Each front wheel of an 800 kg delivery vehicle is guided low down by a wishbone of two mirrored legs, and this is one leg; 800 are needed a year. From the centre of its inner pivot eye (36 mm outside, axis along the vehicle, in a fork 32 mm wide whose cheeks reach 25 mm outward past that axis) it runs to a ball-joint cup (44 mm outside, axis upright) that lies 210 mm outward and 110 mm along the vehicle. The eye is held in all directions; in a sideways knock the cup brings up to 3.4 kN in or out while the damper presses down with 1.3 kN at 140 mm out, and the leg swings 14 degrees each way in road salt.

A straight leg from eye to cup would slant at 28 degrees and hit the fork's cheek, so the leg first runs square out of the fork and then turns. I bend it from 22 × 3 mm S355 tube, which leaves 5 mm on each side in the fork. The knee lies 66 mm out. Its 44 mm radius, twice the tube's diameter, leaves the tube straight to 51 mm, well past the cheeks.

The knee stands 29 mm off the line of force. The knock bends it with 110 N m and the damper with 31 N m, together 114 N m. On 753 mm³ that is 152 MPa, plus 21 MPa along the tube: just under half of yield.

Both ends are notched, to 36 mm round the eye and to 44 mm round the cup, so that a weld can run round the tube. The two notches lie at right angles, as the axes do. Powder coating follows once the wishbone is welded.

The model, in OpenSCAD:

```openscad
// Lower leg.

$fn = 192;

EYE_OD = 36;
LINK_TUBE = [22, 3];
PIVOT_Y = 110;
LOWER_PIVOT = [165, 175];
LOWER_BALL = [375, 175];
LEG_KNEE = 66;
LEG_BEND = 44;
CUP_OD = 44;

eps = 0.01;
leg_start = 15;

length = LOWER_BALL[0] - LOWER_PIVOT[0];
leg_angle = atan2(PIVOT_Y, length - LEG_KNEE);
reach = norm([PIVOT_Y, length - LEG_KNEE]) - 19.5;
bend_setback = LEG_BEND * tan(leg_angle / 2);

// From the eye along x, then slanting to the ball cup; both ends are notched afterwards.
module leg_rod(d, over = 0) {
    translate([leg_start - over, 0, 0])
        rotate([0, 90, 0])
            cylinder(d = d, h = LEG_KNEE - bend_setback - leg_start + over + eps);

    translate([LEG_KNEE - bend_setback, LEG_BEND, 0])
        rotate([0, 0, -90])
            rotate_extrude(angle = leg_angle)
                translate([LEG_BEND, 0])
                    circle(d = d);

    translate([LEG_KNEE, 0, 0])
        rotate([0, 0, leg_angle])
            translate([bend_setback - eps, 0, 0])
                rotate([0, 90, 0])
                    cylinder(d = d, h = reach - bend_setback + over + eps);
}

difference() {
    leg_rod(LINK_TUBE[0]);
    leg_rod(LINK_TUBE[0] - 2 * LINK_TUBE[1], over = 1);

    // Eye notch
    rotate([90, 0, 0])
        cylinder(d = EYE_OD, h = 40, center = true);

    // Ball cup notch
    translate([length, PIVOT_Y, 0])
        cylinder(d = CUP_OD, h = 40, center = true);
}
```
